One of four contacts that carry a charger's phases and neutral into the driver's plug.

- Plug pin: 6 across; it enters from the front.
- Current: 32 A continuous, in air up to 75 °C.
- Wire: 6 mm², crimped on behind before the contact is loaded into the socket.
- Chamber: 10.3 across at the back, narrowing by 0.7° a side, 33 deep from the retainer's face, which is the datum. An O-ring 8 × 1.5 must seal it about 3 from there. A lead-in for the ring, 20° a side and 1.1 deep, widens the chamber's mouth to 11.1.
- Retainer: bears on the contact's back and has a key 1.1 high, whose flat lies 3.45 from the axis, against turning. Its hole for the crimp is 6.7 across at its narrowest.
- Contact force: a steel band, 5 wide and 0.25 thick, 7.7 inside when free and 8.4 when fitted, presses inward with about 18 N in all.
- 80,000 a year.

All but the slits and the keying flat is round, so the sleeve is turned from 10 mm brass bar, then slit and silvered for a low contact resistance.

Two crossed slits, 0.6 wide and 21 deep, make four fingers. Their necks are thinned to 7.6 across so that they bend there. Between neck and bore 13.5 mm² remains, or 2.4 A/mm² at 32 A. The steel band supplies the grip; it sits in an 8.4 groove, and its outside of 8.9 stays below the 9 mm head.

The bore is 6.05 over a 3.3 mm band behind the mouth's lead-in, so the fingers lie on the pin. Behind, it opens to 6.2 and the pin runs free.

The 9.8 collar has an 8 mm groove, which squeezes the O-ring by about a quarter in the chamber, and a flat 3.4 from the axis for the key. Behind it a 5.8 barrel, bored 3.6 and 10 deep, takes the crimp. Reaching 32.8 forward from the datum, the sleeve stops 0.2 short of the chamber's end.

CAD program (FreeCAD, mm):

```python
"""Power sleeve."""

import FreeCAD as App
import Part
from FreeCAD import Vector

CRIMP_L = 12
POWER_SLEEVE = (32.8, 6, 9, 5.8, 3.6)
FINGERS = {6: (21, 7.6, 7, 6.05), 3: (13, 4.4, 4, 2.85)}
CLIP_SEAT = 8.4
CLIP_W = 5
SLEEVE_COLLAR, BORE_PAST_SLIT, CRIMP_BORE_L, SLIT_W = (0.4, 6), 2, 10, 0.6
KEY_MARGIN, KEY_L = 0.5, 1.2  # the collar's flat: how far off the barrel, and its length
SEAL_GROOVE = (1, 2, 4)
CONTACT_L, CONTACT_RELIEF = 4, 0.2  # the band that grips the pin, and the bore behind it


def pocket(size, z0, z1, at=(0, 0)):
    """A rectangular pocket of that size, centred at a point, between z0 and z1."""
    corner = Vector(at[0] - size[0] / 2, at[1] - size[1] / 2, min(z0, z1))
    return Part.makeBox(size[0], size[1], abs(z1 - z0), corner)


def sleeve_outside(length, pin, outside):
    """Radius and z, from the mouth to the collar's back; the fingers bend in their necks."""
    r, (step, collar), (finger, neck, head, _) = outside / 2, SLEEVE_COLLAR, FINGERS[pin]
    ramp, root = outside - neck, length - finger - 0.5
    return [(r - 0.2, length), (r, length - 0.2), (r, length - head), (neck / 2, length - head - ramp), (neck / 2, root), (r, root - ramp),
            (r, collar + 2 * step), (r + step, collar), (r + step, 0)]


def sleeve_bore(length, pin):
    """Radius and z: lead-in, contact band, and a relief in which the pin runs free."""
    finger, *_, bore = FINGERS[pin]
    band, relief, floor = bore / 2, (pin + CONTACT_RELIEF) / 2, length - finger - BORE_PAST_SLIT
    return [(band + 0.4, length), (band, length - 0.7), (band, length - CONTACT_L), (relief, length - CONTACT_L - 1),
            (relief, floor + 1.5), (band, floor + 1), (band, floor)]


def clip_seat(length, pin):
    """From and to along the sleeve: the groove for its spring, in the middle of the fingers' head."""
    middle = length - FINGERS[pin][2] / 2
    return middle - CLIP_W / 2 - 0.1, middle + CLIP_W / 2 + 0.1


def contact_sleeve(length, pin, outside, barrel, wire):
    """Slit into four fingers that spring onto the plug's pin, with a keyed collar for its O-ring and a crimp barrel behind."""
    (under, start, end), bore = SEAL_GROOVE, sleeve_bore(length, pin)
    crimp = [(barrel / 2, 0), (barrel / 2, -CRIMP_L), (wire / 2, -CRIMP_L), (wire / 2, CRIMP_BORE_L - CRIMP_L), (0, CRIMP_BORE_L - CRIMP_L)]
    outline = [*sleeve_outside(length, pin, outside), *crimp, (0, bore[-1][1]), *reversed(bore)]
    points = [Vector(r, 0, z) for r, z in outline]
    profile = Part.Face(Part.makePolygon(points + points[:1]))
    part = profile.revolve(Vector(0, 0, 0), Vector(0, 0, 1), 360)

    part = part.cut(bush(outside - under, 2 * outside, start, end))
    if outside > CLIP_SEAT:
        part = part.cut(bush(CLIP_SEAT, 2 * outside, *clip_seat(length, pin)))
    part = part.cut(pocket((outside, outside), 0, KEY_L, ((barrel + outside) / 2 + KEY_MARGIN, 0)))
    for size in ((SLIT_W, 2 * outside), (2 * outside, SLIT_W)):
        part = part.cut(pocket(size, length, length - FINGERS[pin][0]))
    return part.removeSplitter()


def bush(bore, outside, z0, z1):
    base = Vector(0, 0, z0)
    return Part.makeCylinder(outside / 2, z1 - z0, base).cut(Part.makeCylinder(bore / 2, z1 - z0, base))


result = contact_sleeve(*POWER_SLEEVE)
Part.show(result)
```
